Under the hub of a table lamp a nylon cord grip clamps the mains cord, and this cover has to hide the grip's side screw yet come off by hand for service. Taking the hub's downward shoulder, 32 mm across, as datum, an M22 x 1 spigot hangs 5 mm below it, threaded on its lowest 3.5 mm. The grip is 13 mm across and ends 13.8 mm below the shoulder; its 4 mm clamping screw lies 7.5 mm below and stands out to 9 mm from the axis, pointing any way. The 6.2 mm cord leaves straight down, and the lamp's legs leave a free circle of 70 mm. It carries no load, lives in a dry room, and 100 are needed a year.

The cover has to pass over the grip, clear its screw all round and hold on a short thread. I turn it from free-cutting brass C360 bar, 36 mm across and 11.5 mm high, with a rounded outside that closes the hub like a shallow bowl.

- **Floor:** 1.5 mm thick, with a 13.5 mm hole. The 13 mm grip passes with 0.25 mm all round, and its end stands 2.3 mm out below.
- **Chamber:** 21 mm across, so the clamping screw, which reaches 9 mm from the axis, has over 1 mm of room wherever it points. The floor lies 0.5 mm below the screw.
- **Thread:** M22 x 1, 7 mm deep from the rim. The spigot enters only 5 mm, so the rim meets the hub's shoulder before the thread runs out.

The surface is darkened to an antique brown.

The part in CadQuery (millimetres):

```python
"""Hub bowl, upright as fitted: z = 0 is its lower face, and its rim, at z = 11.5, meets the hub's shoulder."""

import cadquery as cq

BOWL_H, BOWL_FLOOR, BOWL_HOLE, BOWL_TAP = 11.5, 1.5, 13.5, 7  # the bowl under the hub covers the cord grip; its inside
BOWL = [(11.5, 0), (17, 3.5, 9), (18, 9, 10), (18, BOWL_H, 0.6), (17, BOWL_H)]
SPIGOT_D = 22
SPIGOT_PITCH = 1


def outline(rows):
    """The half section through the rows, closed at the axis, with its corners rounded."""
    points = [(0, 0), *[row[:2] for row in rows], (0, rows[-1][1]), (0, 0)]
    sketch = cq.Sketch().polygon(points)
    for x, y, radius in rows[1:-1]:
        sketch = sketch.reset().vertices(cq.selectors.NearestToPointSelector((x, y, 0))).fillet(radius)
    return sketch.reset()


def turned(rows):
    """The solid that an outline sweeps about Z."""
    return cq.Workplane("XZ").placeSketch(outline(rows)).revolve(360, (0, 0, 0), (0, 1, 0))


def bore(d, floor):
    """The cutter for a round hole from the top of the bowl down to a floor."""
    return cq.Workplane("XY", origin=(0, 0, floor)).circle(d / 2).extrude(BOWL_H - floor)


result = (
    turned(BOWL)
    .cut(bore(BOWL_HOLE, 0))
    .cut(bore(SPIGOT_D - SPIGOT_PITCH, BOWL_FLOOR))
    .cut(bore(SPIGOT_D, BOWL_H - BOWL_TAP))
)
```
